The bridge of a stone-cutting machine is a hollow beam, and this part forms its top, front and bottom. A 10 mm plate closes the back. x is from the middle, y from the front face, z from the underside.
- Feet welded below reach out to x = ±1,880. The supports are 3,650 mm apart.
- Two rows of rail seats, 40 mm wide, are welded on the front at z = 50 and 250.
- Stops: M8 at x = ±1,680, z = 135 and 165.
- On top: M8 at x = ±1,820, y = 50 and 200; M5 at x = ±1,620 and ±1,640, y = 188; M5 at x = -1,820, y = 77 and 173.
- Bellows folds pass at z = 335.
- A 310 kg head travels along the front. Sag under it: at most 0.15 mm.
- 60 a year.

Sag decides the section. I fold 10 mm S235 into a channel 300 mm high. Closed by its back plate it makes a box 250 mm deep with I = 1.42 x 10⁸ mm⁴. With 3.04 kN at midspan it sags F L³ / 48 E I = 0.10 mm.

Three sides from one sheet save two seams 3,760 mm long, and every seam pulls the beam crooked. The bends have a 12 mm inside radius, so 22 mm outside. The front is flat from z = 22 to 278, and the rail seats lie between 30 and 270, clear of the curves.

Folding it takes a big brake: about 2,800 kN over an 80 mm die. It also takes a tall, slim punch: at the second bend the first flange swings up to about 30 mm from the punch's middle plane, some 350 mm above its tip, where an ordinary ram would be in the way. The holes for stops, cams, posts and hub go right through the 10 mm wall, enough thread for M8. They are tapped after welding and stress relief, when the beam has stopped moving.

CAD program (build123d, mm):

```python
"""Beam channel. Top, front and bottom of the box beam.

Here y = 0 is the middle of the beam's depth: the front face lies at y = -125.
"""

from build123d import *

UP = (0, 0, 1)
FRONT = (0, -1, 0)
SIDES = (-1, 1)


def corners(a, b):
    return [(i * a, j * b) for i in SIDES for j in SIDES]


X_TRAVEL = 2700
STOP_T = 20
STOP_BOLT = 15
BUFFER_L = 20
OVERRUN = 10
CAM_SCREW = 10
LIMIT_LEAD = 25
BEAM_Y, BEAM_D, BEAM_H, BEAM_L, BEAM_T = 1137, 250, 300, 3760, 10
END_POSTS, BRIDGE_HUB_X, HUB_SCREW = [(1820, s * 75) for s in SIDES], -1820, 48
X_SENSORS = [(s * 255, 1200) for s in SIDES]
SADDLE_W = 568
CHEEK_T = 6
X_STOP_X = X_TRAVEL / 2 + SADDLE_W / 2 + CHEEK_T + OVERRUN + BUFFER_L + STOP_T / 2
X_CAM_X = X_TRAVEL / 2 + X_SENSORS[1][0] + LIMIT_LEAD


def facing(way, points):
    """A place at each point, with its z axis along way."""
    return [Plane(p, z_dir=way).location for p in points]


def sink(profile, way, points):
    """Holes of a turned profile (radius, depth), entered from way."""
    outline = [(0, 0, 0), *((r, 0, -depth) for r, depth in profile)]
    outline += [(0, 0, outline[-1][2])] * (outline[-1][0] > 0)
    with Locations(*facing(way, points)):
        add(Solid.revolve(Face(Wire.make_polygon(outline)), 360, Axis.Z), mode=Mode.SUBTRACT)


def drill(d, depth, way, points):
    sink([(d / 2, 0), (d / 2, depth)], way, points)


def beside(points, gap):
    """The line that runs gap to the left of a line."""
    runs = [(Vector(b) - Vector(a)).normalized() for a, b in zip(points, points[1:])]
    lefts = [Vector(-run.Y, run.X) for run in runs]
    mitres = [(a + b) / (1 + a.dot(b)) for a, b in zip(lefts[:1] + lefts, lefts + lefts[-1:])]
    return [tuple(Vector(p) + m * gap)[:2] for p, m in zip(points, mitres)]


def folded(points, t, radius=None):
    """Section of a bent sheet: one face follows the points, and the metal lies to their left."""
    radius, other = radius or t, beside(points, t)
    with BuildSketch() as sketch:
        Polygon(*points, *other[::-1], align=None)
        for k in range(1, len(points) - 1):
            left = (Vector(points[k]) - Vector(points[k - 1])).cross(Vector(points[k + 1]) - Vector(points[k])).Z > 0
            for corner, r in ((points[k], radius + t * left), (other[k], radius + t * (not left))):
                fillet(sketch.vertices().sort_by_distance(corner)[0], r)
    return sketch.sketch


front, back = -BEAM_D / 2, BEAM_D / 2 - BEAM_T
with BuildPart() as channel:
    extrude(Plane.YZ * folded([(back, BEAM_H), (front, BEAM_H), (front, 0), (back, 0)], BEAM_T, 12), BEAM_L / 2, both=True)
    drill(8, BEAM_T, FRONT, [(u * X_STOP_X, front, BEAM_H / 2 + v) for u, v in corners(1, STOP_BOLT)])
    drill(5, BEAM_T, UP, [(u * X_CAM_X + v, X_SENSORS[0][1] - BEAM_Y, BEAM_H) for u, v in corners(1, CAM_SCREW)])
    drill(8, BEAM_T, UP, [(s * x, y, BEAM_H) for s in SIDES for x, y in END_POSTS])
    drill(5, BEAM_T, UP, [(BRIDGE_HUB_X, s * HUB_SCREW, BEAM_H) for s in SIDES])

result = channel.part
```
